Users level a 47 N bench balance by turning its feet with their fingers. One design serves all four corners. Heights are above the bench, with the foot in its middle setting.

- It screws into an M8 x 1.25 thread in a metal frame, from 13 to 29 mm up, through a 9 mm hole in the plastic base.
- Front feet: the base's underside is 10 mm up. They screw in 1.5 mm and out 6 mm from the middle setting.
- Rear feet: each turns in a recess 32 mm across with its roof 11.5 mm up, and screws in 3 mm.
- At least 7 mm of thread stays engaged.
- Worst load about 310 N, from a 300 N push on the pan near one corner.
- A front foot carries at most 24 N while it is turned.
- Wiped with water or 70 % ethanol, 5 to 40 °C.
- 16,000 a year.

Fingers need a wide wheel, but a wide contact on the bench would make it hard to turn. So the wheel is 30 mm across, with its rim 3 mm above the bench, and the foot stands on a ring only 9 mm across. Friction on the bench then costs about 0.3 x 24 N x 3.4 mm = 24 N mm.

The foot is injection moulded in PA6-GF30, thread included.

- **Wheel:** its top is 8.5 mm up, which leaves the 1.5 mm and 3 mm that front and rear feet screw in. It is hollow from below, with a 2.5 mm web. Thirty-two grooves, about 0.4 mm deep, give grip.
- **Stem:** it reaches 27 mm up. With a front foot 6 mm out, 7.2 mm of full thread is still engaged.
- **Core hole:** the stem is hollow for 24.5 mm, to keep the section even and the thread free of sinks. This leaves an end 2.5 mm thick, like the web. A hole of only 22 mm leaves the top 5 mm solid and twice as thick as the walls: the thread can sink there, and 4.2 of the last 7.2 mm engaged lie there. Inside the thread's root about 23 mm² remain: 310 N / 23 mm² = 13 MPa.

CAD program (CadQuery, mm):

```python
"""Foot."""

import math
import cadquery as cq

DRAFT = 1.3
WALL = 2.5
FOOT_D, FOOT_H, FOOT_RIM, FOOT_RIBS = 30, 8.5, 3, 32
FOOT_THREAD = 8
FOOT_TOP = 27


def outline(points):
    """A sketch through points (x, y); a third number rounds that corner."""
    corners = [p[:2] for p in points]
    sketch = cq.Sketch().polygon(corners + corners[:1])
    for x, y, radius in (p for p in points if len(p) == 3):
        sketch = sketch.reset().vertices(cq.selectors.NearestToPointSelector((x, y, 0))).fillet(radius)
    return sketch.reset()


def peg(d, root, tip, draft=DRAFT):
    """A drafted boss or core pin between two heights, d across at its tip."""
    radii = (d / 2 + abs(tip - root) * math.tan(math.radians(draft)), d / 2)
    if tip < root:
        radii = radii[::-1]
    return cq.Solid.makeCone(*radii, abs(tip - root), pnt=cq.Vector(0, 0, min(root, tip)))


def turned(profile):
    """A piece revolved about z from points (r, z)."""
    return cq.Workplane("XZ").placeSketch(outline(profile)).revolve(360, (0, 0, 0), (0, 1, 0))


r, stem, rim, web = FOOT_D / 2, FOOT_THREAD / 2, FOOT_RIM, FOOT_H - WALL
foot = turned([(1.9, 0), (4.5, 0), (4.7, web, 1), (r - 3.2, web, 1), (r - 3, rim), (r, rim), (r - 0.15, FOOT_H, 0.8), (stem, FOOT_H, 0.4),
               (stem, FOOT_TOP - 0.8), (stem - 0.8, FOOT_TOP), (0, FOOT_TOP), (0, FOOT_TOP - WALL), (1.6, FOOT_TOP - WALL)])

groove = peg(2.4, FOOT_H, rim)
grooves = (
    cq.Workplane("XY")
    .polarArray(r + 0.8, 180 / FOOT_RIBS, 360, FOOT_RIBS)
    .eachpoint(lambda loc: groove.moved(loc), useLocalCoordinates=True)
)

result = foot.cut(grooves)
```
